Design the pin on which a socket's lid swings. The two ears that carry it are polyamide, 4 mm thick, with inner faces 25 mm apart. Each has a round boss 9 mm across, which should keep at least 2 mm of wall round the hole. Between them sits the lid's arm, 24.6 mm wide, with two cheeks 4.6 mm thick at its sides. A coil spring with a 7.2 mm bore lies between the cheeks. Holes in ears and arm will be made to suit your pin.

With 50 N on the edge of the open lid, the pin carries about 400 N, shared by the two cheeks. It goes in from one side as the last step of the hinge, by hand press, and must never work out. Its head may stand up to 2 mm proud. Rain, −25 to +40 °C; 50,000 a year.

304 stainless stands the rain, and cold heading from wire makes pin and head in one blow with no waste.

The diameter is 4 mm. Each cheek presses with about 200 N, 4.5 mm from the middle of its ear. That bends the pin with 900 N mm, or 900 / 6.3 ≈ 143 MPa. A 3 mm pin would see about 340 MPa, more than soft 304 carries without yielding. The 9 mm boss keeps 2.5 mm of wall.

The shank is 33 mm long, so it ends flush with the far ear. The head, 6.5 × 1.2 mm, stops the pin at the right depth. A short knurl under it, about 4.3 mm over its crests and drawn plain here, bites into the near ear and holds the pin. The tip has a 0.3 mm chamfer to find the holes.

The model, in CadQuery:

```python
"""Hinge pin. Head on z = 0. A knurl under it, about 4.3 over its crests, bites into the ear; it is modelled plain."""

import cadquery as cq

EDGE = 0.3
PIN_D = 4
PIN_L = 33
PIN_HEAD_D = 6.5
PIN_HEAD_H = 1.2

pin = (
    cq.Workplane("XY")
    .circle(PIN_HEAD_D / 2)
    .extrude(PIN_HEAD_H)
    .union(cq.Workplane("XY").circle(PIN_D / 2).extrude(-PIN_L))
    .faces("<Z or >Z")
    .edges()
    .chamfer(EDGE)
)

result = pin
```
